Closes a worm gearbox that spins a mopping pad, and carries the pad's lifting motor. Datum: pad spindle axis, z up from the gearbox's top face; mm.

- Gearbox pilots for 2.9 screws: (15, −18), (−29, −17), (−1, 48).
- Spindle bearing 24 × 5, z −5 to 0, up to 16 N sideways. A turning guide 10.3 across corners passes up through it.
- Two worm bearings, 9 diameter, at x −20.5, y ±12.5, tops at z −4.6, must be kept down against 6 N.
- Drive motor below: 24.2 wide, x −20.5, y 17.5 to 50.5, top at z 0.
- Lifting motor above: 12 wide, 10 high, y 16 to 40, axis (x 0, z 14.7). A strap with 2.2 screws 21 apart holds it at y 28, z 19.7. It lifts 6 N with a cam at y 9 to 13, which reaches 12 from the motor's axis as it turns, down to z 2.7.
- Position sensor on a 3 mm peg at (15, 11), seat z 7.2. The peg has a flat 1 from its axis, on the +y side.
- Damp air. 100,000 a year.

Three screws should close the gearbox and fix everything in it, so the cover does several jobs in one ABS moulding. The loads are small enough for a 2.2 mm plate.

The spindle bearing presses into a boss under the plate. Crush ribs in the seat grip it in spite of moulding tolerance, and a 21 mm hole above lets the guide through while still retaining the outer ring. Two posts, 7 × 2.2 mm, reach down to the worm bearings and hold them in their seats. The plate also covers the drive motor, which so needs no screws.

On top, walls 1.7 mm thick form a cradle up to z 12.5, and two cross ribs carry the lifting motor at z 9.7. Bosses beside it rise to the strap at z 19.7. The sensor's post has a tight peg hole with a flat, which points the sensor.

All features stand along one direction, so the mould needs no slides.

The part in build123d (millimetres):

```python
"""Left mop cover, drawn in its place in the robot: the pad's spindle axis is at (69, 98), the gearbox's top face at z 40.8."""

from math import acos, atan2, cos, degrees, dist, radians, sin, tan
from build123d import *

DRAFT = 0.5
THIN = 2
PRESS = 0.05
TIGHT = 0.09
RIB = 1.4
FLUTE = 0.5
PILOT = {2.2: 1.75, 2.9: 2.3, 3.5: 2.8}  # thread-forming screws
CLEAR = {2.2: 2.5, 2.9: 3.2, 3.5: 3.9}
BOSS = {2.2: 4.8, 2.9: 6.4, 3.5: 7.6}
PILOT_DEPTH = {2.2: 8.4, 2.9: 8.6, 3.5: 11.6}
SIDES = (1, -1)
FLOOR_TOP = 22.5
MOP = (69, 98)
WORM_MODULE, WORM_TEETH, WORM_PITCH_D, WORM_LENGTH = 0.8, 40, 9, 14
WORM_BEARING = (4, 9, 4)
WORM_SHOULDER = (5.4, 10.5)
MOP_MOTOR_SIZE = (24.2, 18.3, 33)
MOP_MOTOR_Y = 115.5
MOP_COVER_SCREWS = ((84, 80), (40, 81), (68, 146))
CAM_Z = 55.5
LIFT_MOTOR_Y = (114, 138)
CLAMP_PITCH = 21
LIFT_SENSOR, LIFT_SENSOR_Z = (84, 109), 48


def polar(radius, angle, centre=(0, 0)):
    return centre[0] + radius * cos(radians(angle)), centre[1] + radius * sin(radians(angle))


def lean(height, slope=DRAFT):
    return height * tan(radians(slope))


def rect(x0, x1, y0, y1, radius=0):
    with BuildSketch(mode=Mode.PRIVATE) as sketch:
        with Locations(((x0 + x1) / 2, (y0 + y1) / 2)):
            if radius:
                RectangleRounded(abs(x1 - x0), abs(y1 - y0), radius)
            else:
                Rectangle(abs(x1 - x0), abs(y1 - y0))
    return sketch.sketch


def rect_at(centre, width, height, radius=0):
    return rect(centre[0] - width / 2, centre[0] + width / 2, centre[1] - height / 2, centre[1] + height / 2, radius)


def discs(diameter, *centres):
    with BuildSketch(mode=Mode.PRIVATE) as sketch:
        with Locations(*(centres or [(0, 0)])):
            Circle(diameter / 2)
    return sketch.sketch


def hull(*circles):
    """The band round circles (centre, radius), listed counterclockwise."""
    ways = [degrees(atan2(q[1] - p[1], q[0] - p[0]) - acos((a - b) / dist(p, q)))
            for (p, a), (q, b) in zip(circles, circles[1:] + circles[:1])]
    with BuildSketch(mode=Mode.PRIVATE) as sketch:
        with BuildLine():
            for k, (centre, radius) in enumerate(circles):
                after, after_radius = circles[(k + 1) % len(circles)]
                CenterArc(centre, radius, ways[k - 1], (ways[k] - ways[k - 1]) % 360)
                Line(polar(radius, ways[k], centre), polar(after_radius, ways[k], after))
        make_face()
    return sketch.sketch


def grown(profile, by):
    with BuildSketch(mode=Mode.PRIVATE) as sketch:
        add(profile)
        offset(amount=by, kind=Kind.INTERSECTION)
    return sketch.sketch


def drawn(profiles, start, end, axis="Z", slope=DRAFT):
    """Profiles extruded along an axis, narrowing by the draft. They are drawn in (y, z), (x, z) or (x, y)."""
    way = Vector(*(float(axis == name) for name in "XYZ"))
    plane = Plane(way * start, x_dir=(0, 1, 0) if axis == "X" else (1, 0, 0), z_dir=-way if axis == "Y" else way)
    way, solids = way * (1 if end > start else -1), []
    for face in (f for p in (profiles if isinstance(profiles, list) else [profiles]) for f in p.faces()):
        solid = extrude(plane * face, abs(end - start), dir=way, mode=Mode.PRIVATE).solid()
        if slope:
            walls = [f for f in solid.faces() if abs(f.normal_at().dot(way)) < 0.5]
            solid = solid.draft(walls, Plane(plane.origin, z_dir=way), slope)
        solids.append(solid)
    return solids


def pad(profiles, start, end, axis="Z", slope=DRAFT):
    add(drawn(profiles, start, end, axis, slope))


def pocket(profiles, mouth, floor, axis="Z", slope=DRAFT):
    add(drawn(profiles, mouth, floor, axis, slope), mode=Mode.SUBTRACT)


def plate(profiles, start, end, axis="Z"):
    pad(profiles, start, end, axis, 0)


def pierce(profiles, start, end, axis="Z"):
    pocket(profiles, start, end, axis, 0)


def holes(diameter, centres, start, end, axis="Z"):
    pierce(discs(diameter, *centres), start, end, axis)


def crush_ribs(diameter):
    return [Rot(0, 0, 60 * k + 30) * rect(diameter / 2 - 1, diameter / 2 + 1, -RIB / 2, RIB / 2) for k in range(6)]


def seats(diameter, centres, mouth, floor, axis="Z"):
    """Press seats: a drafted bore with six straight crush ribs, and a lead-in."""
    flutes = discs(diameter + 2 * FLUTE) - crush_ribs(diameter)
    pocket([Pos(*centre) * flutes for centre in centres], mouth, floor, axis, 1)
    holes(diameter, centres, mouth, floor, axis)
    pocket(discs(diameter + 0.6, *centres), mouth, mouth + (0.5 if floor > mouth else -0.5), axis, 40)


def bosses(centres, root, top, screw, axis="Z", core=None):
    """Screw bosses with a pilot and its lead-in; if core is given, they are cored from the face at that height."""
    way = 1 if top > root else -1
    pad(discs(BOSS[screw] + 2 * lean(abs(top - root), 0.6), *centres), root, top, axis, 0.6)
    add(drawn(discs(PILOT[screw] + 0.08, *centres), top, top - way * PILOT_DEPTH[screw], axis, 0.7)
        + drawn(discs(PILOT[screw] + 0.8, *centres), top, top - way * 0.5, axis, 45), mode=Mode.SUBTRACT)
    if core is not None:
        pocket(discs(BOSS[screw] - 3 + 2 * lean(abs(top - root)), *centres), core, top - way * (PILOT_DEPTH[screw] + 1.5), axis)


def peg(play=0.0):
    """A sensor's peg; its flat points the sensor."""
    return discs(3 + play) - rect(-3, 3, 1 + play / 2, 3)


def peg_seats(spots, top, play=0.1):
    pierce([Pos(*spot) * peg(play) for spot in spots], top, top - 5.3)
    pocket(discs(4, *spots), top, top - 0.4, slope=45)


WORM_X = MOP[0] - (WORM_MODULE * WORM_TEETH + WORM_PITCH_D) / 2
WORM_Z, MOP_COVER_Z = FLOOR_TOP + MOP_MOTOR_SIZE[1] / 2, FLOOR_TOP + MOP_MOTOR_SIZE[1]
WORM_BEARINGS_Y = [MOP[1] + s * (WORM_SHOULDER[1] + WORM_BEARING[2] / 2) for s in SIDES]
CLAMP_SCREWS = [(MOP[0] + s * CLAMP_PITCH / 2, sum(LIFT_MOTOR_Y) / 2) for s in SIDES]


def mop_case():
    """The room of the left mop's worm wheel and worm, the room of its motor, and the block of the worm's bearings."""
    width, _, length = MOP_MOTOR_SIZE
    gears = discs(36, MOP) + rect(WORM_X - 6.5, MOP[0], MOP[1] - WORM_LENGTH / 2 - 1.5, MOP[1] + WORM_LENGTH / 2 + 1.5)
    motor_room = rect(WORM_X - width / 2 - 0.1, WORM_X + width / 2 + 0.1, MOP_MOTOR_Y - 0.1, MOP_MOTOR_Y + length + 0.1)
    return gears, motor_room, rect(WORM_X - 6.8, WORM_X + 6.8, WORM_BEARINGS_Y[1] - 4.2, MOP_MOTOR_Y)


(gear_room, motor_room, bearing_block), low, top = mop_case(), MOP_COVER_Z, MOP_COVER_Z + 2.2
cradle = rect(MOP[0] - 6.1, MOP[0] + 6.1, LIFT_MOTOR_Y[0] - 0.1, LIFT_MOTOR_Y[1] + 0.1)
lugs = [hull((p, 3.8), (q, 5)) for p, q in zip(MOP_COVER_SCREWS, ((78, 87), (46, 91), (60, 142)))] + [hull((LIFT_SENSOR, 4.5), ((78, 104), 6))]
with BuildPart() as cover:
    plate(grown(gear_room, THIN) + grown(motor_room, THIN) + bearing_block + lugs + grown(cradle, 2) + rect_at((MOP[0], CLAMP_SCREWS[0][1]), CLAMP_PITCH + 6, 8, 3), low, top)
    pad(discs(28.6, MOP), low, low - 5, slope=1.5)
    seats(24 - TIGHT, [MOP], low - 5, low)  # 6802 bearing
    pad([rect_at((WORM_X, y), 7, 2.2) for y in WORM_BEARINGS_Y], low, WORM_Z + WORM_BEARING[1] / 2)  # keep the worm's bearings down
    pierce([discs(21, MOP), discs(CLEAR[2.9], *MOP_COVER_SCREWS)], low, top)
    pad(grown(cradle, 1.7) + rect_at((MOP[0], CLAMP_SCREWS[0][1]), CLAMP_PITCH, 4.2) - cradle, top, CAM_Z - 2.2)
    pad([rect_at((MOP[0], y), 13, 1.8) for y in (LIFT_MOTOR_Y[0] + 4, LIFT_MOTOR_Y[1] - 4)], top, CAM_Z - 5)
    bosses(CLAMP_SCREWS, top, CAM_Z + 5, 2.2)
    pad(discs(6.4, LIFT_SENSOR), top, LIFT_SENSOR_Z)
    peg_seats([LIFT_SENSOR], LIFT_SENSOR_Z, -PRESS)

result = cover.part
```
